A vertical slide has an extruded body in front and a sheet-metal motor hood behind it. One plate must roof both, and carry the cables' entry. Datum: the body's back y = 0, y rearward; middle x = 0; the body's top z = 0.

Body: x ±57, y −52 to 0, M3 threads at x ±52, y −6 and x ±53.5, y −46. Hood: x ±55, y 0 to 66, top edge 0.5 mm below the body's; it can bear no load. A cable chain's bracket is fixed by two M3 screws at x ±8, y 52, and hangs 30 N on the plate at y 89. A cable connector is fixed by two M3 screws 44 mm apart along y, centred 40 mm to one side of the middle at y 30: right on one head, left on the other. The front cover's upper M3 screw enters at x 0, z 4. Two per machine, 200 a year.

The hood cannot help, so the plate reaches out over it from the body's four screws. I mill it from 8 mm 6061 aluminium and anodise it.

At 114 x 118 mm it covers body and hood to their edges. The chain's 30 N acts 95 mm behind the rear pair of screws: 30 x 95 = 2,850 N mm on a section of 114 x 8² / 6 = 1,216 mm³ is 2.3 MPa, so strength does not set the thickness. The cover's M3 thread in the front edge does: 8 mm leaves 2.5 mm of metal on each side of it. The same depth serves the M3 threads for chain bracket and connector.

The connector's threads are repeated on both sides of the middle. Two holes stay empty on every plate, and in return one part fits the left and the right head.

The model, in CadQuery:

```python
"""Z top plate."""

import cadquery as cq

PITCH = {3: 0.5, 4: 0.7, 5: 0.8, 8: 1.25}
TAP_DRILL = {3: 2.5, 4: 3.3, 5: 4.2, 8: 6.8}
CLEARANCE = {3: 3.4, 4: 4.5, 5: 5.5, 8: 9}  # ISO 273, medium
THREAD_DEPTH = {3: 8, 4: 10, 5: 12, 8: 18}


def grid(first, second):
    return [(a, b) for a in first for b in second]


def about(half, middle=0):
    return middle - half, middle + half


def shifted(spots, places):
    return [(a + u, b + v) for a, b in places for u, v in spots]


END_PLATE_T = 8
Z_W = 114
Z_D = 52
Z_PORTS = grid(about(52), (-6,)) + grid(about(53.5), (-46,))
HOOD_D = 66
CHAIN_PLATE_SCREWS = grid(about(8), (52,))
HOLDER_AT, HOLDER_HOLES = (40, 30), grid((0,), about(22))  # the cable connector: its middle, and its two screws from there


plate = (
    cq.Workplane("XY")
    .center(0, (HOOD_D - Z_D) / 2)
    .rect(Z_W, HOOD_D + Z_D)
    .extrude(END_PLATE_T)
    .edges("|Z")
    .fillet(1.5)
)
plate = plate.faces(">Z").workplane(origin=(0, 0, 0)).pushPoints(Z_PORTS).hole(CLEARANCE[3])
plate = (
    plate.faces(">Z")
    .workplane(origin=(0, 0, 0))
    .pushPoints(CHAIN_PLATE_SCREWS + shifted(HOLDER_HOLES, grid(about(HOLDER_AT[0]), HOLDER_AT[1:])))
    .hole(3)
)

# Blind thread, drilled three pitches deeper.
plate = (
    plate.faces("<Y")
    .workplane(centerOption="CenterOfBoundBox")
    .hole(TAP_DRILL[3], THREAD_DEPTH[3] + 3 * PITCH[3])
    .faces("<Y")
    .workplane(centerOption="CenterOfBoundBox")
    .hole(3, THREAD_DEPTH[3])
)

result = plate
```
